On our stone lifter the outer suction pads slide along a square beam, and a sprung pin locks each one in a hole of the beam. Please design the body that houses this pin and its spring.

Heights are from the top face of the pad carrier's cap, an 8 mm plate tapped M20 x 1.5 right through. The beam's top lies 25 below.

- Pin, when locked: a collar of 13.9 diameter lies between 23 and 17 below. A 9.5 stem rises from it to 2 below, and thins there to 7.9.
- Knob: screwed on the stem, its foot 12 above. It must rest there when the pin is locked.
- Spring: 12.5 outside, 23 long when fitted, standing on the collar. It pushes with up to 25 N.

Pulled by hand, the pin rises 8 and must stop there. Water and stone slurry get everywhere. Two per lifter: 600 a year.

The body has to guide the pin, hold down its spring and end its travel both ways, all through one M20 hole. I turn it from 27 mm hexagon bar in free-cutting steel, which suits this much drilling and threading, and zinc plate it against the wet.

- The hexagon stays 9 high above the thread. It seats on the cap and takes the spanner.
- The threaded part reaches 23 down, 2 short of the beam. The pin's collar is thus held close above the hole that loads it.
- A 14 bore guides the collar with 0.1 play. It ends 6 above the cap's face, which gives the spring its 23.
- The roof above has an 8 hole for the 7.9 stem. The pin's shoulder starts 2 below the face, so it meets the roof after 8.
- The top, 12 above the face, is the knob's seat.

At the thread's relief the wall is thinnest: (17.6 - 14) / 2 = 1.8 mm.

The part in build123d (millimetres):

```python
"""Plunger body."""

from functools import cache
from math import copysign, cos, radians, sin, sqrt
from build123d import *

RIGHT = (1, 0, 0)
BACK = (0, 1, 0)
UP = (0, 0, 1)
DOWN = (0, 0, -1)
ORIGIN = (0, 0, 0)
CUT = Mode.SUBTRACT
M20_FINE = (20, 1.5)
RELIEF = 2
PLUNGER_HEX, PLUNGER_HEX_H, PLUNGER_UP = 27, 9, 12
PLUNGER_DOWN, PLUNGER_BORE, PLUNGER_ROOF, PLUNGER_GUIDE = 23, 14, 6, 8


def polar(centre, radius, angle):
    return centre[0] + radius * cos(radians(angle)), centre[1] + radius * sin(radians(angle))


def seat(at, way, across=None):
    """A place whose z points along way."""
    return Plane(at, x_dir=across or (BACK if way[0] else RIGHT), z_dir=way).location


def outline(*points):
    """A face from corners (u, v) or (u, v, radius)."""
    with BuildSketch(mode=Mode.PRIVATE) as face:
        Polygon(*[p[:2] for p in points], align=None)
        for u, v, *radius in points:
            if radius:
                fillet(face.vertices().sort_by_distance((u, v, 0))[0], radius[0])
    return face.sketch


def prism(face, start, end, plane=Plane.XY, mode=Mode.ADD):
    extrude(plane.offset(start) * face, end - start, dir=plane.z_dir, mode=mode)


def boss(at, way, diameter, length, mode=Mode.ADD):
    with Locations(seat(at, way)):
        Cylinder(diameter / 2, length, align=(Align.CENTER, Align.CENTER, Align.MIN), mode=mode)


def drill(at, way, diameter, depth):
    boss(at, way, diameter, depth, CUT)


def hexagon(at, way, flats, length, mode=Mode.ADD):
    prism(outline(*[polar((0, 0), flats / sqrt(3), 60 * k) for k in range(6)]), 0, length, Plane(seat(at, way)), mode)


def turned(*profile, at=ORIGIN, way=UP, mode=Mode.ADD):
    """Revolves (diameter, height) or (diameter, height, fillet) about way."""
    face = outline(*[(p[0] / 2, *p[1:]) for p in profile])
    revolve(seat(at, way) * (Plane.XZ * face), Axis(at, way), mode=mode)


def thread_end(thread, tip, shoulder):
    """The profile of a turned thread, from its chamfered tip to the relief at its shoulder."""
    size, pitch = thread
    root, way = round(size - 1.6 * pitch, 1), copysign(1, shoulder - tip)
    relief = shoulder - way * RELIEF * pitch
    return [(root, tip), (size, tip + way * (size - root) / 2), (size, relief), (root, relief), (root, shoulder)]


@cache
def make_plunger_body():
    crown = 1.2 * PLUNGER_HEX
    with BuildPart() as part:
        hexagon((0, 0, -PLUNGER_DOWN), UP, PLUNGER_HEX, PLUNGER_DOWN + PLUNGER_UP)
        turned((0, -PLUNGER_DOWN), *thread_end(M20_FINE, -PLUNGER_DOWN, 0), (crown, 0), (crown, PLUNGER_HEX_H - 1.7), (PLUNGER_HEX - 0.5, PLUNGER_HEX_H),
               (M20_FINE[0], PLUNGER_HEX_H), (M20_FINE[0], PLUNGER_UP - 0.5), (M20_FINE[0] - 1, PLUNGER_UP), (0, PLUNGER_UP), mode=Mode.INTERSECT)
        drill((0, 0, PLUNGER_ROOF), DOWN, PLUNGER_BORE, PLUNGER_DOWN + PLUNGER_ROOF)
        drill(ORIGIN, UP, PLUNGER_GUIDE, PLUNGER_UP)
    return part.part


result = make_plunger_body()
```
